Three electronic units of a spray drone sit side by side over an open well in its body, and need something to stand on: a flight controller 48 mm wide, 72 long and 87 g in the middle, a power module 28 × 44 mm and 41 g centred 40 mm to the right, and a receiver 32 × 44 mm and 20 g centred 42 mm to the left. They are held by adhesive pads, under a canopy that keeps them dry. The body offers four level posts with M3 threads, at 47 mm to each side and 27 mm fore and aft of the same centre; 3,000 a year are wanted, for flight at up to 2 g.

At 2 g the three units press with only 0.148 kg × 2 × 9.81 = 2.9 N, so a plain plate does. Adhesive pads want a smooth, flat face, and ABS moulds flat and takes them well.

The units reach from 58 mm left to 54 mm right, and the controller is 72 mm long. The plate is therefore 118 × 72 mm, with 8 mm corner radii. It is 2.5 mm thick throughout, without ribs or bosses, so it cools evenly and needs only a simple mould.

Four 3.4 mm holes meet the posts. They lie 27 mm from the centre line, beyond the ends of the two shorter cases at 22 mm, so the screws can be reached with all units in place.

The model, in CadQuery:

```python
"""Controller tray."""

import cadquery as cq

CLEAR = {3: 3.4, 4: 4.5, 5: 5.5, 6: 6.6}
TRAY_POST = (47, 27)
TRAY_L, TRAY_W, TRAY_T, TRAY_CORNER = 118, 72, 2.5, 8

outline = cq.Sketch().rect(TRAY_L, TRAY_W).vertices().fillet(TRAY_CORNER)

result = (
    cq.Workplane("XY")
    .placeSketch(outline)
    .extrude(TRAY_T, taper=1)
    .faces(">Z")
    .workplane(origin=(0, 0, 0))
    .rarray(2 * TRAY_POST[0], 2 * TRAY_POST[1], 2, 2)
    .hole(CLEAR[3])
)
```
